- Closes the top of a floor scrubber's dirty-water tank; lifted off by hand to empty the sieve basket.
- Datum: the centre of its seat, which slopes by 5.5 degrees.
- It stands on a foam ring of 310 x 404 mm outside and 288 x 382 inside, in a recess of 322 x 416 with 32 mm corners.
- Inside, a 46 mm suction bend rises up to 25 mm above the seat.
- Load: the fan's suction presses it down. Each kPa gives about 122 N.
- Outdoors in the van, dirty water inside, drips outside. It will be dropped.
- It is in plain view on top of the machine.
- 150 a year.

The lid is a large thin shell with one good side, and 150 a year do not pay for an injection tool. Sheet ABS drawn hot over a single raised tool suits it, and ABS stands being dropped.

The rim measures 306 x 400 mm, so it lands on the foam all round and has 8 mm to the recess. The sides lean by 5 degrees to come off the tool. Walls are 3 mm.

Suction decides the top. A flat 3 mm sheet of this size would sag by several millimetres per kPa. So the top is crowned both ways, to 55 mm in the middle, and a round dome rises another 58 mm from it. Curved, the shell carries the load largely in compression. The crown also sheds drips, and clears the suction bend by more than 20 mm. Edges are rounded by 12 mm, and the dome's foot by 18, so that the sheet does not thin or tear there.

The model, in CadQuery:

```python
"""Lid. z = 0 is the underside of its rim, which stands on the pressed foam 3.7 mm above the seat."""

import math
import cadquery as cq

CROWN_R = 520
LID_W = 306
LID_L = 400
LID_T = 3


def lid_outline(inset=0):
    return cq.Sketch().rect(LID_W - 2 * inset, LID_L - 2 * inset).vertices().fillet(24 - inset)


def lid_body(t, below):
    """Crowned cap with a dome near its middle; its sides have 5 degrees of draft."""
    crown, slope = 55, math.tan(math.radians(5))
    sections = [lid_outline(t + z * slope).moved(cq.Location((0, 0, z))) for z in (-below, 80)]
    ring = (
        cq.Workplane(obj=cq.Solid.makeTorus(2200 - CROWN_R, CROWN_R - t))
        .rotate((0, 0, 0), (0, 1, 0), 90)
        .translate((0, 0, crown - 2200))
    )
    dome = (
        cq.Workplane("XY")
        .sphere(150 - t)
        .rotate((0, 0, 0), (0, 1, 0), 90)
        .translate((0, -22, crown + 58 - 150))
        .intersect(cq.Workplane("XY", origin=(0, -22, 20)).box(400, 400, 200, centered=(True, True, False)))
    )
    return (
        cq.Workplane("XY")
        .placeSketch(*sections)
        .loft()
        .intersect(ring)
        # the rim of the crown
        .edges()
        .filter(lambda e: 20 < e.Center().z < 46)
        .fillet(12 - t)
        .union(dome)
        # the foot of the dome
        .faces("%SPHERE")
        .edges()
        .fillet(18 + t)
    )


result = lid_body(0, 0).cut(lid_body(LID_T, 2))
```
